Pairs of M6 screws, 20 mm apart, lock a belt clamp to an aluminium carriage, each tightened to about 9 kN. Their 10 mm heads lie in a slot 11 mm wide and 50 mm long with round ends, above a ledge that is itself slotted 6.6 mm wide; the pair's middle stands 2.5 mm off the slot's middle and moves 6 mm either way as the belt is tensioned. Something must spread the heads' load on that ledge throughout the movement, and 1,600 are needed a year.

A bare 10 mm head over a 6.6 mm slot touches only about 18 mm² of ledge. At 9 kN that is 500 MPa, and aluminium would crush.

One washer under both heads, 32 x 10.5 mm, bears on about 106 mm². Two screws then press with 18,000 / 106 = 170 MPa, which the ledge stands.

The length comes from the movement. At its extreme the pair's middle is 8.5 mm off the slot's middle, so half the washer may be 16.5 mm long at most. At 16 mm it keeps 0.5 mm clear. The width leaves 0.25 mm a side, enough to slide without turning.

It is laser cut from hard 301 stainless sheet, 2 mm thick, so that it bridges the slot without dishing, and tumbled to take off the burrs. The two holes are 6.6 mm.

The part in FreeCAD (millimetres):

```python
"""Slot washer."""

import FreeCAD as App
import Part
from FreeCAD import Vector

CLEARANCE = {3: 3.4, 4: 4.5, 5: 5.5, 6: 6.6, 8: 9.0}
LOCK_PITCH = 20
WASHER_L, WASHER_W, WASHER_T = 32, 10.5, 2  # spreads the load of two M6 screw heads on the slot's ledges

r = WASHER_W / 2
x = WASHER_L / 2 - r  # centre of the round ends

outline = Part.Wire([
    Part.LineSegment(Vector(-x, -r, 0), Vector(x, -r, 0)).toShape(),
    Part.Arc(Vector(x, -r, 0), Vector(x + r, 0, 0), Vector(x, r, 0)).toShape(),
    Part.LineSegment(Vector(x, r, 0), Vector(-x, r, 0)).toShape(),
    Part.Arc(Vector(-x, r, 0), Vector(-x - r, 0, 0), Vector(-x, -r, 0)).toShape(),
])
washer = Part.Face(outline).extrude(Vector(0, 0, WASHER_T))

for hole_x in (-LOCK_PITCH / 2, LOCK_PITCH / 2):
    washer = washer.cut(Part.makeCylinder(CLEARANCE[6] / 2, WASHER_T + 2, Vector(hole_x, 0, -1)))

result = washer
Part.show(result)
```
